The top hatch of a survey drone is a thin plastic cover, 1.2 mm thick, that closes on soft foam tape. We need a stiffener for each long side, so that the tape stays squeezed between the fasteners.

Measure x from the centreline, y aft from the nose and z up from the wing's chord plane. The fasteners sit at x = 92, y = 140, 240 and 390. The tape covers x = 87 to 97 and pushes back with about 0.1 N per mm of length. It may rise no more than 0.6 mm between fasteners.

The stiffener goes inside the opening, whose edge is at x = 86. Along x = 83 the cover's underside lies at about z = 70, 88, 93, 90 and 77 for y = 128, 200, 270, 340 and 416. Battery straps below reach z = 69.5 between y = 250 and 364, and the plywood frame ahead of them reaches z = 76 at y = 247 to 250. Two cross plates end at x = 80, at y = 374 and 414.5, and must be tied in.

It sees damp and sun. We build 400 a year.

The longest gap between fasteners is 150 mm, and the bare sheet is far too limp to hold the tape down over it. An upright rib puts material where it stiffens most, so I cut one from 3 mm plywood, 14 mm high.

With I = 3 · 14³ / 12 = 686 mm⁴ and a modulus of about 8 GPa, 0.1 N/mm over 150 mm bends it by roughly 0.1 mm. The tape pushes 10.5 mm outside the rib's middle, though, and so twists it too. With J = 109 mm⁴ and a shear modulus of about 0.6 GPa, 1.05 N·mm per mm over the 134 mm from the fastener at y = 240 to the cross plate at y = 374 turns it by 1.05 · 134² / (8 · 600 · 109) = 0.036 rad, which lifts the tape's line by 0.4 mm. The cover's overhang gives another 0.1 mm. That makes about 0.6 mm in all, so the allowance is used up and the rib must not be made lower or thinner.

The upper edge follows the cover's curve with a glue gap, and the lower edge is the same curve moved down. That keeps the height even and leaves about 2.5 mm over the frame and nearly 4 mm over the straps at the tightest place. The edge is cut square while the cover slopes down outward, so the glue gap grows from 0.1 mm at the outer face to about 2 mm at the inner one, and thickened epoxy must fill it. The rib runs from y = 128 to 416. Its inner face lies at x = 80, where both cross plates butt against it and are glued.

Laser cutting suits a long curved strip, since the curve costs no tooling. Varnish keeps out damp, with the glued faces left bare.

The model, in FreeCAD:

```python
"""Hatch edge rib. Holds the hatch's side down on the gasket between the fasteners.

The rib is drawn flat: x here is the brief's y (aft), y is the brief's z (up), and z = 0 is the rib's middle plane, at the brief's x = 81.5.
"""

import math
import FreeCAD as App
import Part
from FreeCAD import Vector

UP, DOWN = 1, -1
BOND = 0.1  # glue line
PLY = 3
ROOT_X = 190
ROOT_FRONT, ROOT_REAR = 162, 585
UPPER_WEIGHTS = (0.18, 0.23, 0.06, 0)  # fullness of the upper face from nose to tail
LOWER_WEIGHTS = (0.12, 0.05, 0.13, 0.09)
SKIN = 1.2
SEAM = 0.18
POD_EDGE = 5
NOSE_BLEND = 120
POD_PLAN = [(0, 0, 672), (25, 4, 662), (50, 17, 641), (75, 40, 624), (100, 72, 612), (125, 107, 602), (150, 136, 594), (170, 151, 589), (ROOT_X, ROOT_FRONT, ROOT_REAR)]
HULL = [(0, 52, 130, 20, 112), (120, 68, 130, 30, 110), (260, 84, 128, 30, 102), (400, 88, 118, 25, 84), (520, 68, 86, 20, 58), (600, 50, 56, 18, 39), (680, 38, 34, 18, 25)]
ROUNDNESS = {UP: 0.35, DOWN: 0.55}
RETAINER_T = 3
HATCH_UNDER = -RETAINER_T - BOND  # as a depth under the pod's outside
CROSS_RIB_Y = 414.5
EDGE_RIB_X = 81.5
EDGE_RIB_FROM = 128
EDGE_RIB_H = 14


def spread(first, last, count):
    return [first + (last - first) * k / (count - 1) for k in range(count)]


def fair(rows):
    """The batten curve through a table: it gives the other columns at any value of the first."""
    keys, *columns = zip(*rows)
    steps = [b - a for a, b in zip(keys, keys[1:])]
    bends = [[0.0] * len(keys) for _ in columns]
    for values, bend in list(zip(columns, bends)) * 40:
        for i, (g, h) in enumerate(zip(steps, steps[1:]), 1):
            kink = (values[i + 1] - values[i]) / h - (values[i] - values[i - 1]) / g
            bend[i] = (6 * kink - g * bend[i - 1] - h * bend[i + 1]) / (2 * (g + h))

    def at(key):
        i = min(max(sum(k <= key for k in keys) - 1, 0), len(steps) - 1)
        b = (key - keys[i]) / steps[i]
        a = 1 - b
        return [a * v[i] + b * v[i + 1] + ((a**3 - a) * m[i] + (b**3 - b) * m[i + 1]) * steps[i] ** 2 / 6 for v, m in zip(columns, bends)]

    return at


def aerofoil(share, side):
    """Height of one face over the chord line, in chords."""
    weights = UPPER_WEIGHTS if side == UP else LOWER_WEIGHTS
    return math.sqrt(share) * (1 - share) * sum(w * math.comb(3, i) * share**i * (1 - share) ** (3 - i) for i, w in enumerate(weights))


pod_plan = fair([(-x, *edges) for x, *edges in POD_PLAN[:0:-1]] + POD_PLAN)
hull = fair(HULL)


def pod_point(x, turn, side):
    """The pod's outside; turn runs from 0 at the front edge to pi at the rear edge."""
    front, rear = pod_plan(x)
    share = (1 - math.cos(turn)) / 2
    ahead, behind = share * (rear - front), (1 - share) * (rear - front)
    rise, width = hull(front + ahead)[:2] if side == UP else hull(front + ahead)[2:]
    across = math.exp(-ROUNDNESS[side] * (x / width) ** 2 - (1 - ROUNDNESS[side]) * (x / width) ** 4) * (1 - (x / ROOT_X) ** 6)
    height = (ROOT_REAR - ROOT_FRONT) * aerofoil(share, side) + share * POD_EDGE / 2 + rise * across * math.sqrt(math.tanh(ahead / NOSE_BLEND))
    return Vector(x, front + ahead, side * max(height * math.sqrt(math.tanh(4 * behind / POD_EDGE)), SEAM / 2))


def pod_normal(x, turn, side):
    across = pod_point(x + 0.1, turn, side) - pod_point(x - 0.1, turn, side)
    along = pod_point(x, turn + 0.001, side) - pod_point(x, turn - 0.001, side) if 0 < turn < math.pi else Vector(0, 0, side * math.cos(turn))
    return across.cross(along).normalize() * side


def skin_point(x, turn, side, depth):
    """The surface that lies depth under the pod's outside."""
    normal = pod_normal(x, turn, side)
    return pod_point(x, turn, side) - Vector(0, normal.y, normal.z) * (depth / (1 - normal.x**2))


def turn_at(x, y):
    front, rear = pod_plan(x)
    return math.acos(1 - 2 * (y - front) / (rear - front))


def skin_z(x, y, side, depth):
    aim = y
    for _ in range(4):
        point = skin_point(x, turn_at(x, aim), side, depth)
        aim += y - point.y
    return point.z


def long_edge(x, first, last, side, gap=BOND, thickness=PLY):
    """Edge of a lengthwise plate that lies against the skin, from front to rear."""
    return [(y, side * min(side * skin_z(x + face, y, side, SKIN + gap) for face in (-thickness / 2, thickness / 2))) for y in spread(first, last, 40)]


def between(lower, upper):
    """A plate's outline: two lines of points, closed at both ends."""
    lower = [Vector(x, y, 0) for x, y in lower]
    upper = [Vector(x, y, 0) for x, y in upper]
    lower_curve = Part.BSplineCurve()
    lower_curve.interpolate(lower)
    upper_curve = Part.BSplineCurve()
    upper_curve.interpolate(upper)
    outline = Part.Wire([
        lower_curve.toShape(),
        Part.LineSegment(lower[-1], upper[-1]).toShape(),
        upper_curve.toShape(),
        Part.LineSegment(upper[0], lower[0]).toShape(),
    ])
    return Part.Face(outline)


UNDER_HATCH = HATCH_UNDER - SKIN + BOND  # as a gap under the skin
RIB_TO = CROSS_RIB_Y + PLY / 2

top = long_edge(EDGE_RIB_X, EDGE_RIB_FROM, RIB_TO, UP, UNDER_HATCH)
outline = between([(y, z - EDGE_RIB_H) for y, z in top], top)
rib = outline.extrude(Vector(0, 0, PLY / 2)).fuse(outline.extrude(Vector(0, 0, -PLY / 2))).removeSplitter()

result = rib
Part.show(result)
```
